This bracket carries a spray arm up and down the right-hand mast of a sprayer. Datum: the mast's axis at the height of the arm's swing axis; x forward, y inboard, z up.

- Mast 40 mm square, with a 10 mm rack on its rear face.
- Guide block: face at y 48, four M4 on 26 mm square about x 0, z 85.
- Two worm gear motors: 8 mm shaft, 13 mm boss, four M4 at +13 and −35 mm along, ±15 across.
- Lift motor behind, facing forward, long end down: shaft at y 20.5, z 100. Its pinion reaches back to x −37.5.
- Swing motor in front, facing back, long end inboard: shaft at y −45, z 0. The arm's clamp reaches forward to x 55.
- Hood over the swing motor: y −72 to 64, z −28 to 28, held from behind by two 2.9 mm tapping screws at y 25, z ±22.
- Clip for the conduit, inboard of the guide block's face: one M4 at x 33, z 116.
- The swing stops at −2 and 102 degrees from upright. A 4 mm pin on the clamp, at 11 mm radius and reaching forward to x 58.5, meets the stops with 7 N m.
- The lift pushes with up to 240 N.
- Ten a year, in spray.

Two motors face each other across the mast and a guide block sits between them, so the natural shape is a U round the mast. I laser cut it from 3 mm S235 and bend both flanges, and all the holes come from one cut. It is painted after bending, against the spray.

The web is 85 mm tall and bolts to the guide block. The rear flange's inner face is at x −38.5 and the front one's at 56, each 1 mm clear of what turns beside it. The front flange widens into an arm that reaches out to y −72 and down to z −28, to carry the swing motor.

The swing stops need no extra part. A notch beside the shaft hole has an end at each limit for the clamp's pin: 7 N m at 11 mm is 636 N. The round pin meets a straight edge, on a line 2.5 mm long, so it dents the sheet a little. At about three times the yield of 235 MPa, or 700 MPa, 636 N needs 0.9 mm²: a strip 0.36 mm wide, and a dent 0.01 mm deep. The stop holds with that.

The lift motor's screws face the front flange, so four 7 mm holes there let a key through. That works only with the bracket off the mast: once it is on, the mast and the guide block stand in the key's way.

The part in build123d (millimetres):

```python
"""Right carriage."""

import math
from functools import cache
from build123d import *

X, Y, Z = Vector(1, 0, 0), Vector(0, 1, 0), Vector(0, 0, 1)
SIDES = (-1, 1)  # right, left
CLEAR = {3: 3.4, 4: 4.5, 5: 5.5, 6: 6.6, 8: 9, 10: 11, 12: 13.5, 16: 16.5}  # clearance holes
MAST = 40
GUIDE_H = 28
GUIDE_HOLES = 26
MODULE = 1.5
PINION_TEETH = 18
RACK_LINE = 7
PIVOT_OUT = 45
CARRIAGE_T, WEB_Z, BLOCK_Z, PINION_Z = 3, (45, 130), 85, 100
WEB_Y = MAST / 2 + GUIDE_H
PINION_Y = RACK_LINE + MODULE * PINION_TEETH / 2
REAR_FLANGE_X, FRONT_FLANGE_X = -38.5, 56  # inner faces
WORM_HOLES = ((13, -15), (13, 15), (-35, -15), (-35, 15))
HOOD_Y = (-72, 64)
HOOD_H = 56
HOOD_SCREW = (25, 22)
CARRIAGE_CLIP = (33, 116)
SWING_RANGE = [-2, 102]  # outward from upright; a pin in the hub meets the ends of a notch in the carriage
STOP_PIN_D = 4
STOP_PIN_R = 11


def at(origin, way=Z, across=None):
    """The place of a piece whose own z points along way and whose own x points across."""
    if across is None:
        across = Y if abs(way.X) > 0.9 else X
    return Plane(Vector(origin), across, way).location


def grid(x, y):
    return [(i * x / 2, j * y / 2) for i in (-1, 1) for j in (-1, 1)]


def polar(radius, angle):
    return Vector(radius, 0).rotate(Axis.Z, angle)


def channel(width, height, length, t):
    """Sheet bent to a U with an inner radius of t: the back's outer face on z = 0, the legs up, the length along x."""
    with BuildPart() as part:
        with BuildSketch(Plane.YZ):
            with Locations((0, height)):
                RectangleRounded(width, 2 * height, 2 * t)
                RectangleRounded(width - 2 * t, 2 * (height - t), t, mode=Mode.SUBTRACT)
        extrude(amount=length / 2, both=True)
        split(bisect_by=Plane.XY.offset(height), keep=Keep.BOTTOM)
    return part.part


LIFT_SCREWS = [(PINION_Y + v, PINION_Z + u) for u, v in WORM_HOLES]
SWING_SCREWS = [(-PIVOT_OUT - u, v) for u, v in WORM_HOLES]
HOOD_SCREWS = [(HOOD_SCREW[0], s * HOOD_SCREW[1]) for s in SIDES]
BLOCK_SCREWS = [(x, BLOCK_Z + z) for x, z in grid(GUIDE_HOLES, GUIDE_HOLES)]
CARRIAGE_W = FRONT_FLANGE_X - REAR_FLANGE_X + 2 * CARRIAGE_T


def carriage_back(s):
    """The middle of the web's outer face, with z toward the mast."""
    return at(((REAR_FLANGE_X + FRONT_FLANGE_X) / 2, -s * (WEB_Y + CARRIAGE_T), sum(WEB_Z) / 2), s * Y, Z)


def stop_notch():
    """The sector about the swing axis in which the hub's pin runs; the pin hangs straight down when the lance is upright."""
    r, reach = STOP_PIN_D / 2, STOP_PIN_R + STOP_PIN_D / 2 + 0.6
    ends = [[polar(along, angle - 90) + polar(s * r, angle) for along in (STOP_PIN_D, reach)] for s, angle in zip(SIDES, SWING_RANGE)]
    with BuildSketch() as notch:
        with BuildLine():
            Polyline(*ends[0][::-1], *ends[1])
            ThreePointArc(ends[1][1], polar(math.hypot(reach, r), sum(SWING_RANGE) / 2 - 90), ends[0][1])
        make_face()
    return notch.sketch


@cache
def make_right_carriage():
    """A U round the mast: the web sits on the guide block, the rear flange carries the lift motor, the front flange the swing motor."""
    t, (low, high), bend, notch = CARRIAGE_T, WEB_Z, WEB_Y - CARRIAGE_T, stop_notch()
    with BuildPart() as carriage:
        with Locations(carriage_back(-1)):
            add(channel(CARRIAGE_W, WEB_Y + t + 4, high - low, t))
        with BuildSketch(Plane.YZ.offset(FRONT_FLANGE_X)) as arm:
            Polygon((0, high), (-4, high), (HOOD_Y[0], HOOD_H / 2 + 8), (HOOD_Y[0], -HOOD_H / 2), (bend - 10, -HOOD_H / 2), (bend - 10, low), (0, low), align=None)
            fillet(arm.vertices().group_by(Axis.Y)[0], 4)
        extrude(amount=t)
        with BuildSketch(Plane.YZ.offset(FRONT_FLANGE_X)):
            with Locations((-PIVOT_OUT, 0)):
                Circle(7)
                add(notch)
            with Locations(*SWING_SCREWS):
                Circle(CLEAR[4] / 2)
            with Locations(*HOOD_SCREWS):
                Circle(CLEAR[3] / 2)
            with Locations(*LIFT_SCREWS):  # the key reaches the lift motor's screws through these
                Circle(3.5)
        extrude(amount=t, mode=Mode.SUBTRACT)
        with BuildSketch(Plane.YZ.offset(REAR_FLANGE_X)):
            with Locations((PINION_Y, PINION_Z)):
                Circle(7)
            with Locations(*LIFT_SCREWS):
                Circle(CLEAR[4] / 2)
        extrude(amount=-t, mode=Mode.SUBTRACT)
        with BuildSketch(Plane.XZ.offset(-WEB_Y)):
            with Locations(*BLOCK_SCREWS, CARRIAGE_CLIP):
                Circle(CLEAR[4] / 2)
        extrude(amount=-t, mode=Mode.SUBTRACT)
    return carriage.part


result = make_right_carriage()
```
